We need the sheet for an eight-pole servomotor's stator stack, 190 long. The field turns at up to 200 Hz.

Inside runs a rotor of 108.8 diameter. Keep at least 0.5 a side. Its magnets cover 36° per pole and put about 0.85 T into the gap. Outside is an aluminium housing bored to 168.00, which is heated and shrunk on. It runs at 110 °C and must still grip. A 4 mm pin in the housing, its tip 82.4 from the axis, sets the stack's angle at the bottom.

The winding has 36 coil sides. Each is 43 mm² of copper in 1.25 mm wires, fed in from the bore a wire at a time, inside an insulating channel with 0.5 walls. Expect to fill about half of the lined slot.

We build 1,500 motors a year.

At 200 Hz eddy currents would overheat thick iron, so I use 0.5 mm electrical sheet, M400-50A, 380 to a stack. More than half a million a year pays for a progressive die.

The bore is 110, which leaves 0.6 to the rotor. One slot pitch there is 9.6, so 5 mm teeth carry 0.85 × 9.6/5 = 1.6 T. I keep their flanks parallel so that this holds along their length. The ring behind the slots is 9.6 wide and takes half a pole's flux at about 1.5 T.

The slots have flat bottoms and widen from 4.8 to 8.0 over a depth of 18.5. With the liner in, the copper fills about 46 per cent. A mouth of 2.4 passes the wires singly.

The outside is 168.28. At 110 °C the aluminium outgrows the steel by about 0.17, so 0.11 of grip remains. A notch 4.2 wide reaches in to 82 from the axis and clears the pin's tip by 0.4.

The part in FreeCAD (millimetres):

```python
"""Stator lamination."""

import math
import FreeCAD as App
import Part
from FreeCAD import Vector

SHRINK_FIT = 0.28  # the housing goes onto the stator stack at 170 C, and still grips it when the drive trips for heat
LAMINATION = 0.5
STATOR_D, STATOR_BORE, SLOTS = 168, 110, 36
SLOT_MOUTH, SLOT_R0, SLOT_R1, SLOT_CORNER, TOOTH = 2.4, 56, 74.5, 1, 5
NOTCH_W, NOTCH_DEPTH = 4.2, 2  # lines the stack up
SLOT_HALF_ANGLE = math.pi / SLOTS
Z = Vector(0, 0, 1)


def slot_half_width(x):
    """Between two teeth with parallel flanks, for the slot that lies along x."""
    return x * math.tan(SLOT_HALF_ANGLE) - TOOTH / 2 / math.cos(SLOT_HALF_ANGLE)


def slot_points(x0, x1):
    a, b = slot_half_width(x0), slot_half_width(x1)
    return [Vector(x0, -a, 0), Vector(x1, -b, 0), Vector(x1, b, 0), Vector(x0, a, 0)]


def slot(x):
    """The flat-bottomed slot from x outward."""
    points = slot_points(x, SLOT_R1)
    s = Part.Face(Part.makePolygon(points + points[:1])).extrude(Z * LAMINATION)
    corners = [e for e in s.Edges
               if e.CenterOfMass.x > SLOT_R1 - 0.01 and e.BoundBox.ZLength > LAMINATION / 2]
    return s.makeFillet(SLOT_CORNER, corners)


ring = Part.makeCylinder((STATOR_D + SHRINK_FIT) / 2, LAMINATION)
ring = ring.cut(Part.makeCylinder(STATOR_BORE / 2, LAMINATION))
ring.rotate(Vector(0, 0, 0), Z, -90)  # the seam falls in the notch

mouth = Part.makeBox(4, SLOT_MOUTH, LAMINATION, Vector(SLOT_R0 - 2, -SLOT_MOUTH / 2, 0))
opening = slot(SLOT_R0).fuse(mouth).removeSplitter()
cutters = [opening.rotated(Vector(0, 0, 0), Z, i * 360 / SLOTS) for i in range(SLOTS)]
cutters.append(Part.makeBox(NOTCH_W, 2 * NOTCH_DEPTH, LAMINATION,
                            Vector(-NOTCH_W / 2, -STATOR_D / 2 - NOTCH_DEPTH, 0)))

result = ring.cut(cutters).removeSplitter()
Part.show(result)
```
